- Stationary housing of a revolving lathe centre, held in the tailstock quill. 10,000 a year; coolant.
- Datum: front face, z = 0, counting rearwards.
- Quill: Morse 3, DIN 228 form A; gauge line (23.825 mm) and quill face at z = 43, shank end at 124. A screw ejects it by the end.
- Cap: 43 mm flange on the face; spigot 42.065 × 5 mm, 0.06 mm tight.
- Ball bearing: 42 mm outside, z = 5–21, sliding endwise.
- Thrust bearing: 35 mm outside; turning washer z = 22.5–25.5, fixed washer seated at 32.5 under 3.9 kN.
- Spindle behind that: 16.8 mm at most, ending at z = 79.5.
- Needle cup: 16 mm, z = 68–78, 0.02 mm tight, fitted from the front.
- Plug: M12 × 12, sunk 1 mm; a service rod passes behind it.
- Side load: 1.96 kN, 30.6 mm ahead of the datum.
- Outside limit: 60 mm.

The shape is a wide head on a thin shank. Cut from 52 mm bar it would start at 2.1 kg for a solid outline of about 0.8 kg, so at 10,000 a year I forge it in 42CrMo4, then turn, harden and grind.

One 42.005 mm bore takes both cap and ball bearing. It runs 1.5 mm past the bearing, so the ring can slide and takes no thrust. A 38 mm chamber clears the turning washer. The fixed washer sits in a 35.3 mm recess on a 5.5 mm floor.

The 17.5 mm passage clears the spindle, lets the needle cup through and leaves about 2.6 mm of shank wall at its thinnest. At the gauge line the side load gives at most 1.96 kN × 73.6 mm / 941 mm³ = 153 MPa, counting no help from the spindle inside; it is steady because the body doesn't turn. A 1.5 mm radius eases the shank's root.

Behind the needle seat, 3 mm of run-out frees the grinding wheel. A 10.2 mm hole passes the service rod.

CAD program (OpenSCAD, mm):

```openscad
// Body.

$fn = 180;
eps = 0.01;

BALL_OD = 42;
BALL_W = 16;
THRUST_W = 10;
NEEDLE_OD = 16;
NEEDLE_W = 10;
PLUG_D = 12;
CUP_FIT = 0.02;
SEAT_PLAY = 0.005;
LEAD_ANGLE = 15;  // of the lead-ins to all fits
HEAD_D = 52;
HEAD_L = 38;  // the back face lies where the Morse shank begins
CONE_L = 18;
CONE_ANGLE = 12;
FRONT_CHAMFER = 0.6;
BAND_END = 30;  // the ground band runs out over a step
BACK_STEP = 0.5;
BACK_R = 7;
ROOT_R = 1.5;
// Morse 3 shank, DIN 228 form A
GAUGE_D = 23.825;
TAPER = 0.0502;
TAPER_IN = 81;
TAPER_OUT = 5;
END_D = 19;
END_L = 4;
END_R = 1.5;
BODY_L = HEAD_L + TAPER_OUT + TAPER_IN;
GAUGE_Z = BODY_L - TAPER_IN;
TAPER_END = BODY_L - END_L;
FRONT_D = HEAD_D - 2 * CONE_L * tan(CONE_ANGLE);
BACK_D = HEAD_D - 2 * BACK_STEP;
SPIGOT_L = 5;
SPACER_W = 1.5;  // ground in grades from 0.05 under to 0.25 over, and picked for each gauged stack
BALL_Z = SPIGOT_L;
SPACER_Z = BALL_Z + BALL_W;
THRUST_Z = SPACER_Z + SPACER_W;
FLOOR_Z = THRUST_Z + THRUST_W;
SEAT_D = BALL_OD + SEAT_PLAY;
SEAT_LEAD = 0.4;
STEP_Z = SPACER_Z + 1.5;  // the outer ring stays clear of this step
RELIEF_W = 2;
RELIEF_D = 42.6;
CHAMBER_D = 38;  // room for the shaft washer; a funnel leads the housing washer home
FUNNEL_ANGLE = 30;
RECESS_D = 35.3;
RECESS_L = 2.5;
PASSAGE_D = 17.5;
DRILL_POINT = 140;
NEEDLE_Z = 68;  // a drawn cup takes no shoulder; the wheel runs out behind it
NEEDLE_LEAD = 1;
RUN_OUT = 3;
PASSAGE_END = NEEDLE_Z - 2 * NEEDLE_LEAD;
NEEDLE_SEAT_END = NEEDLE_Z + NEEDLE_W + RUN_OUT;
PLUG_DEPTH = 16;
END_BORE_D = 12.5;  // the grinder's 60 degree centre seat lies clear of the thread
END_BORE_L = 3;
END_SINK_D = 15;
THROUGH_D = 10.2;  // tap drill; a rod through it drives the spindle out
CENTRE_ANGLE = 60;
NEEDLE_SEAT_D = NEEDLE_OD - CUP_FIT;

// The Morse taper's diameter at z on the body.
function taper_d(z) = GAUGE_D - TAPER * (z - GAUGE_Z);

// The length of a cone between two diameters, at that angle a side.
function cone_l(big, small, angle = LEAD_ANGLE) = (big - small) / 2 / tan(angle);

// By how much a lead-in of that length changes the diameter.
function flare(length) = 2 * length * tan(LEAD_ANGLE);

// Points of an arc about [x, z], from one angle to another.
function arc(x, z, r, start, end) =
    let (n = ceil($fn * abs(end - start) / 360))
    [for (i = [0 : n]) let (a = start + (end - start) * i / n) [x + r * cos(a), z + r * sin(a)]];

FUNNEL_Z = FLOOR_Z - RECESS_L - cone_l(CHAMBER_D, RECESS_D, FUNNEL_ANGLE);
NEEDLE_MOUTH_D = NEEDLE_SEAT_D + flare(NEEDLE_LEAD);
NEEDLE_MOUTH_Z = PASSAGE_END + cone_l(PASSAGE_D, NEEDLE_MOUTH_D, DRILL_POINT / 2);
END_SINK_Z = BODY_L - cone_l(END_SINK_D, END_BORE_D, CENTRE_ANGLE / 2);

TAPER_ANGLE = atan(TAPER / 2);  // a side
ROOT_X = taper_d(HEAD_L + ROOT_R) / 2 + ROOT_R / cos(TAPER_ANGLE);  // centre of the root fillet

module outside() {
    polygon(concat(
        // Head
        [
            [0, 0],
            [FRONT_D / 2 - FRONT_CHAMFER, 0],
            [FRONT_D / 2 + FRONT_CHAMFER * sin(CONE_ANGLE), FRONT_CHAMFER * cos(CONE_ANGLE)],
            [HEAD_D / 2, CONE_L],
            [HEAD_D / 2, BAND_END],
            [BACK_D / 2, BAND_END + BACK_STEP]
        ],
        arc(BACK_D / 2 - BACK_R, HEAD_L - BACK_R, BACK_R, 0, 90),
        // Shank, with a relieved end for the tailstock screw to push on
        arc(ROOT_X, HEAD_L + ROOT_R, ROOT_R, 270, 180 + TAPER_ANGLE),
        [
            [taper_d(TAPER_END) / 2, TAPER_END],
            [END_D / 2, TAPER_END + cone_l(taper_d(TAPER_END), END_D, 45)]
        ],
        arc(END_D / 2 - END_R, BODY_L - END_R, END_R, 0, 90),
        [[0, BODY_L]]
    ));
}

module bore() {
    // Diameter and z of each corner
    outline = [
        [-eps, -eps],
        // One bore for the cap and the 3004, whose outer ring slides
        [SEAT_D + flare(SEAT_LEAD), -eps],
        [SEAT_D + flare(SEAT_LEAD), 0],
        [SEAT_D, SEAT_LEAD],
        [SEAT_D, STEP_Z - RELIEF_W],
        [RELIEF_D, STEP_Z - RELIEF_W],
        [RELIEF_D, STEP_Z],
        // Seat of the 51104: the floor takes all the thrust
        [CHAMBER_D, STEP_Z],
        [CHAMBER_D, FUNNEL_Z],
        [RECESS_D, FLOOR_Z - RECESS_L],
        [RECESS_D, FLOOR_Z],
        // Seat of the HK1210
        [PASSAGE_D, FLOOR_Z],
        [PASSAGE_D, PASSAGE_END],
        [NEEDLE_MOUTH_D, NEEDLE_MOUTH_Z],
        [NEEDLE_SEAT_D, NEEDLE_MOUTH_Z + NEEDLE_LEAD],
        [NEEDLE_SEAT_D, NEEDLE_SEAT_END],
        [THROUGH_D, NEEDLE_SEAT_END + cone_l(NEEDLE_SEAT_D, THROUGH_D, DRILL_POINT / 2)],
        // Plug thread and centre seat
        [THROUGH_D, BODY_L - PLUG_DEPTH],
        [PLUG_D, BODY_L - PLUG_DEPTH],
        [PLUG_D, BODY_L - END_BORE_L],
        [END_BORE_D, BODY_L - END_BORE_L],
        [END_BORE_D, END_SINK_Z],
        [END_SINK_D, BODY_L],
        [END_SINK_D, BODY_L + eps],
        [-eps, BODY_L + eps]
    ];
    polygon([for (p = outline) [p[0] / 2, p[1]]]);
}

rotate_extrude()
    difference() {
        outside();
        bore();
    }
```
